Please design the piece that ties the two side plates of a small tracked robot together and carries its deck. Two are used, one 30 mm ahead of the vehicle's middle and one 30 mm behind.

Heights are from the axle line. The plates' inner faces are 90 mm apart. Each has two 3.2 mm holes for this piece, one above the other at heights 0 and -10 mm. The deck is flat, 80 mm wide, and has M3 screws 15 and 30 mm either side of the centre line. It must pass over motor caps that reach 13.6 mm up. Those caps start 22 mm from this piece's own centre plane, along the vehicle. The floor is at -29.5 mm and 10 mm must stay clear.

Worst load: the whole 49 N payload on one piece. Dry indoor use, 4,000 a year.

A strip with both ends bent down gives a flat seat for the deck and a tab against each plate. I cut it from 3 mm aluminium 5052-H32, which bends well, and anodise it. The inside bend radius is 3 mm, equal to the sheet.

The top stands at 14 mm, just over the motor caps. The tabs run down to -15 mm, leaving 14.5 mm to the floor. Each takes two M3 screws, so it can't pivot on the plate.

The strip is 25 mm wide. With 49 N at mid-span, the bending moment is 49 × 90 / 4 = 1,100 N mm. The weakest section is beside the 10 mm hole in the middle: 15 × 3² / 6 = 22.5 mm³, so 49 MPa, about a quarter of yield.

The four deck holes are 4 mm for M3 screws, which leaves 0.5 mm each way for a deck drilled by hand.

The part in FreeCAD (millimetres):

```python
"""Cross member. Spans y; z = 0 is the height of the axles."""

import FreeCAD as App
import Part
from FreeCAD import Vector

M3_CLEAR = 3.2
SHEET_T = 3
INNER_W = 90
GRID_X, GRID_Z = 15, 10
MEMBER_W = 25
MEMBER_TOP = 14
MEMBER_H = 29
BEND_R = 3  # the least that the brake gives
MEMBER_CENTRE_D, MEMBER_HOLE_D, TAB_ROUND = 10, 4, 2
MEMBER_HOLES = [(i * GRID_X, MEMBER_HOLE_D if i else MEMBER_CENTRE_D) for i in range(-2, 3)]
TAB_HOLES_Z = (0, -GRID_Z)

bottom = MEMBER_TOP - MEMBER_H


def bent_block(width, height, radius):
    """Block across the member, with its two long top edges rounded."""
    block = Part.makeBox(MEMBER_W, width, height, Vector(-MEMBER_W / 2, -width / 2, bottom))
    edges = [e for e in block.Edges
             if abs(e.CenterOfMass.z - bottom - height) < 1e-6
             and abs(abs(e.CenterOfMass.y) - width / 2) < 1e-6]
    return block.makeFillet(radius, edges)


outside = bent_block(INNER_W, MEMBER_H, BEND_R + SHEET_T)
inside = bent_block(INNER_W - 2 * SHEET_T, MEMBER_H - SHEET_T, BEND_R)
member = outside.cut(inside)

tab_corners = [e for e in member.Edges
               if abs(e.CenterOfMass.z - bottom) < 1e-6
               and abs(abs(e.CenterOfMass.x) - MEMBER_W / 2) < 1e-6]
member = member.makeFillet(TAB_ROUND, tab_corners)

holes = [Part.makeCylinder(d / 2, 3 * SHEET_T, Vector(0, y, MEMBER_TOP - 2 * SHEET_T))
         for y, d in MEMBER_HOLES]
holes += [Part.makeCylinder(M3_CLEAR / 2, 2 * INNER_W, Vector(0, -INNER_W, z), Vector(0, 1, 0))
          for z in TAB_HOLES_Z]
member = member.cut(holes)

result = member
Part.show(result)
```
